The visible trough of a linear shower drain gathers the water and leads it to a trap below. It is 600 mm long over its rim. Take its centre as datum. A grate set needs 55 mm of width and 15 mm of depth inside. A trap with an oval rim, 213.6 x 47.6 mm, lifts out through the floor at the middle and lands on a neck whose 223 x 57 mm oval flange is welded underneath. Support plates are bolted under the floor at x = ±240 mm, on studs at 240 and 263 mm; their tops rise outward by 1%. A waterproof membrane with a 571 x 69 mm window is bonded to the rim's top. An installer's foot, 800 N, may stand in the trough. We make 30,000 a year.

Shower water, cleaners and welded fittings point to stainless 304, 1.2 mm thick. At this volume the trough is drawn in one piece, which avoids welded corners. Drawing asks for bends of 2 mm inside and plan corners of 6 mm.

The trough is 567 x 65 x 20 mm outside, which gives 62.6 mm of width inside. The floor is level to x = ±115 mm and then rises by 1%, as the support plates do, so water runs to the middle. Depth is 18.8 mm there and 17.1 mm at the ends.

The slot is 215 x 49 mm, 0.7 mm clear of the trap's rim all round, and is pierced after the draw so that its shape is not pulled. Under the floor, 58.6 mm is flat between the bends, enough for the neck's 57 mm flange.

The rim is 113 mm wide, with 27 mm of flat on one long side, 17 mm on the other and 14.5 mm at the ends for the bond.

CAD program (CadQuery, mm):

```python
"""Channel."""

import cadquery as cq

SPAN = 166
CHANNEL_T = 1.21
BEND_R = 2
TROUGH_L, TROUGH_W, TROUGH_H, TROUGH_CORNER = 567, 65, 20, 6  # outside; 69 wide between the flats of the flange
FALL, FALL_X = 0.01, 115  # the floor falls from both ends to the flat round the slot
FLANGE_L, FLANGE_W, FLANGE_Y, FLANGE_CORNER = 600, 113, -5, 5
SLOT_W = 49


def trough(inset):
    """All that lies above the channel's underside (inset 0) or above its top face (inset one thickness)."""
    flange_z, far = TROUGH_H - CHANNEL_T + inset, FLANGE_L / 2
    rise = inset + FALL * (far - FALL_X)
    floor = (
        cq.Workplane("XZ")
        .polyline([(-far, rise), (-FALL_X, inset), (FALL_X, inset), (far, rise), (far, TROUGH_H), (-far, TROUGH_H)])
        .close()
        .extrude(TROUGH_W, both=True)
    )
    flange = (
        cq.Workplane("XY", origin=(0, 0, flange_z))
        .rect(FLANGE_L + 4 * TROUGH_H, FLANGE_W + 4 * TROUGH_H)
        .extrude(TROUGH_H)
    )
    return (
        cq.Workplane("XY")
        .rect(TROUGH_L - 2 * inset, TROUGH_W - 2 * inset)
        .extrude(flange_z)
        .edges("|Z")
        .fillet(TROUGH_CORNER - inset)
        .intersect(floor)
        .edges()
        .filter(lambda e: e.Center().z < rise and (abs(e.Center().y) > 1 or abs(e.Center().x) > FALL_X + 1))
        .fillet(BEND_R + CHANNEL_T - inset)
        .union(flange)
        .edges(cq.selectors.BoxSelector((-far, -TROUGH_W, flange_z - 0.1), (far, TROUGH_W, flange_z + 0.1)))
        .fillet(BEND_R + inset)
    )


slot = cq.Workplane("XY").slot2D(SPAN + SLOT_W, SLOT_W).extrude(TROUGH_H + 1)

channel = (
    cq.Workplane("XY")
    .center(0, FLANGE_Y)
    .rect(FLANGE_L, FLANGE_W)
    .extrude(TROUGH_H + 1)
    .edges("|Z")
    .fillet(FLANGE_CORNER)
    .cut(slot)
    .intersect(trough(0))
    .cut(trough(CHANNEL_T))
)

result = channel
```
